This gear opens a spring latch by turning its shaft through 60°. The shaft must be free to run 20° ahead of the gear, because the springs throw it open at the end.

Measure along the shaft from the housing's face. The shaft is 4 mm thick up to 4 mm; beyond that it is 5.9 mm, with a flat 2.5 mm from its axis. The next gear starts at 10.5 mm. The driving pinion has 13 teeth of module 0.5, 20° pressure angle, and is 7 mm wide from 0.2 mm on; the centres are 11.5 mm apart. A parallel 4 mm shaft runs 11 mm away.

Torque is 1.7 N m, with peaks of 2.4 N m, in vacuum grease. Five a year.

An 11.5 mm centre distance with 13 teeth asks for 33 teeth. The tip diameter is then 17.5 mm, which passes the parallel shaft with 0.25 mm to spare.

At the 2.4 N m peak the flanks see about 1,400 MPa over the full 7 mm of width. That calls for hobbed 16MnCr5, case-hardened to 60 HRC; half the width would give about 2,000 MPa.

The free run is in the bore. It is broached as two flatted 6 mm holes turned 20° apart, which leaves a ridge that the shaft's flat meets only at either end of the play. A recess 12.5 mm wide and 4 mm deep lies where the shaft is thin and could not support the gear anyway. A 9 mm hub extends the bore to 6.2 mm of bearing length. Overall length is 10.2 mm.

The part in build123d (millimetres):

```python
"""Release gear. Its toothed, recessed end lies at z = 0, which is 0.2 mm from the housing's face; z points away from the housing."""

import math
from build123d import *

MOTOR_SHAFT = 3
MOTOR_FLAT = 0.3
PRESSURE = 20
WORM_BUSH = (5, 7, 5)
SPUR_MODULE, SPUR_W, LATCH_W, SPUR_BACKLASH = 0.5, 3.5, 7, 0.06  # SPUR_W is the face width of the first two gears below, LATCH_W that of the other three
SPUR_RECESSES = {"worm gear": (28, 2), "release gear": (12.5, 4)}  # in the toothed end: diameter and depth
JOURNAL = WORM_BUSH[0] - 0.02  # diameter of the two pinions' hubs, which turn in bushes
SPUR_GEARS = {  # teeth, face width, bore, hub, length; each shaft has a flat, and so has each bore but the release gear's
    "worm gear": (64, SPUR_W, 5, 9, SPUR_W + 3), "shoulder pinion": (16, SPUR_W, 3, JOURNAL, SPUR_W + 5.2),
    "sear gear": (22, LATCH_W, 6, 9, LATCH_W + 3), "release gear": (33, LATCH_W, 6, 9, 10.2), "release pinion": (13, LATCH_W, 3, JOURNAL, LATCH_W + 5.2)}
FLATS = {MOTOR_SHAFT: MOTOR_SHAFT / 2 - MOTOR_FLAT, 5: 2, 6: 2.5}  # from a shaft's axis to its flat, by diameter
LOST_MOTION = 20
BREAK = 0.3  # lead-in chamfer


def polar(radius, angle):
    return radius * math.cos(math.radians(angle)), radius * math.sin(math.radians(angle))


def shape(points):
    """A polygon that faces up, whichever way its corners run."""
    area = sum(a[0] * b[1] - a[1] * b[0] for a, b in zip(points, [*points[1:], points[0]]))
    with BuildSketch() as face:
        Polygon(*(points if area > 0 else points[::-1]), align=None)
    return face.sketch


def rounded(points, radius):
    with BuildSketch() as face:
        add(shape(points))
        fillet(face.vertices(), radius)
    return face.sketch


def section(outside, inside=()):
    """Half section of a round piece about z. Both lists are (diameter, z), rising."""
    inside = inside or [(0, outside[0][1]), (0, outside[-1][1])]
    with BuildSketch(Plane.XZ) as half:
        add(shape([(d / 2, z) for d, z in [*outside, *inside[::-1]]]))
    return half.sketch


def step(d, low, high, start=0, end=0):
    """One diameter of a section, with a chamfer at either end: negative on a shaft, positive in a bore."""
    return ([(d + 2 * start, low), (d, low + abs(start))] if start else [(d, low)]) + ([(d, high - abs(end)), (d + 2 * end, high)] if end else [(d, high)])


def bore(d, low, high, *places, start=0, end=0, plane=Plane.XY):
    """Cuts round holes in the piece that is being built, along the plane's normal."""
    with BuildPart(mode=Mode.PRIVATE) as drill:
        revolve(section(step(d, low, high, start, end)), Axis.Z)
    add([plane.location * Pos(*place) * drill.part for place in places or [(0, 0)]], mode=Mode.SUBTRACT)


def slab(face, low, high, mode=Mode.ADD, plane=Plane.XY):
    """Extrudes a flat shape between two heights of the plane."""
    extrude(plane.offset(low) * face, amount=high - low, dir=plane.z_dir, mode=mode)


def oblong(x0, x1, y0, y1, radius=0):
    corners = [(x0, y0), (x1, y0), (x1, y1), (x0, y1)]
    return rounded(corners, radius) if radius else shape(corners)


def disc(d, at=(0, 0)):
    with BuildSketch() as face:
        with Locations(at):
            Circle(d / 2)
    return face.sketch


def involute(module, teeth, backlash):
    """Radii of base, pitch, tip and root, and half a tooth's angle at a radius."""
    pitch, pressure = module * teeth / 2, math.radians(PRESSURE)
    base = pitch * math.cos(pressure)

    def half(r):
        roll = math.acos(min(base / r, 1))
        return math.degrees(math.pi / 2 / teeth - backlash / 2 / pitch + math.tan(pressure) - pressure - math.tan(roll) + roll)

    return base, pitch, pitch + module, pitch - 1.25 * module, half


def gear_face(module, teeth, backlash, phase=0):
    """Involute teeth; the first stands at the angle phase."""
    base, pitch, tip, root, half = involute(module, teeth, backlash)
    radii = [max(base, root), pitch, tip]
    with BuildLine() as tooth:
        for way in (-1, 1):
            ThreePointArc(*[polar(r, way * half(r)) for r in radii])
            if base > root:
                Line(polar(root, way * half(base)), polar(base, way * half(base)))
        CenterArc((0, 0), tip, -half(tip), 2 * half(tip))
        CenterArc((0, 0), root, half(radii[0]), 360 / teeth - 2 * half(radii[0]))
    return Face(Wire([edge.rotate(Axis.Z, phase + 360 * k / teeth) for k in range(teeth) for edge in tooth.edges()]))


def spur_blank(kind):
    """Outside and pilot hole."""
    teeth, face, hole, hub, length = SPUR_GEARS[kind]
    tip, pilot, (recess, floor) = SPUR_MODULE * (teeth + 2), 2 * FLATS[hole], SPUR_RECESSES.get(kind, (0, 0))
    lead_in = 0 if kind == "worm gear" else (hole - pilot) / 2 + BREAK
    return [*step(tip, 0, face), *step(hub, face, length)], [*(step(recess, 0, floor) if recess else []), *step(pilot, floor, length, lead_in)]


def flatted_bore(kind):
    """The release gear's has a ridge in place of the flat, which leaves its shaft free to run ahead."""
    d = SPUR_GEARS[kind][2]
    plain = disc(d) & oblong(-d, FLATS[d] + 0.02, -d, d)
    return plain + plain.rotate(Axis.Z, LOST_MOTION) if kind == "release gear" else plain


SPUR_SCREWS = {kind: SPUR_GEARS[kind][1] + 1.5 for kind in ("worm gear", "sear gear")}  # these have a set screw, at that height
SPUR_HOLES = [polar(9.7, 30 + 60 * k) for k in range(6)]  # they lighten the large gear
SPUR_HOLE_D = 8.5
kind = "release gear"

teeth, face, hole, hub, length = SPUR_GEARS[kind]
with BuildPart() as gear:
    revolve(section(*spur_blank(kind)), Axis.Z)
    slab(flatted_bore(kind), 0, length, Mode.SUBTRACT)
    slab(disc(SPUR_MODULE * (teeth + 4)) - gear_face(SPUR_MODULE, teeth, SPUR_BACKLASH, phase=90 / teeth), 0, face, Mode.SUBTRACT)
    if kind in SPUR_SCREWS:
        bore(2, 0, hub / 2, (0, SPUR_SCREWS[kind]), plane=Plane.YZ)
    if kind == "worm gear":
        bore(SPUR_HOLE_D, 0, face, *SPUR_HOLES)

result = gear.part
```
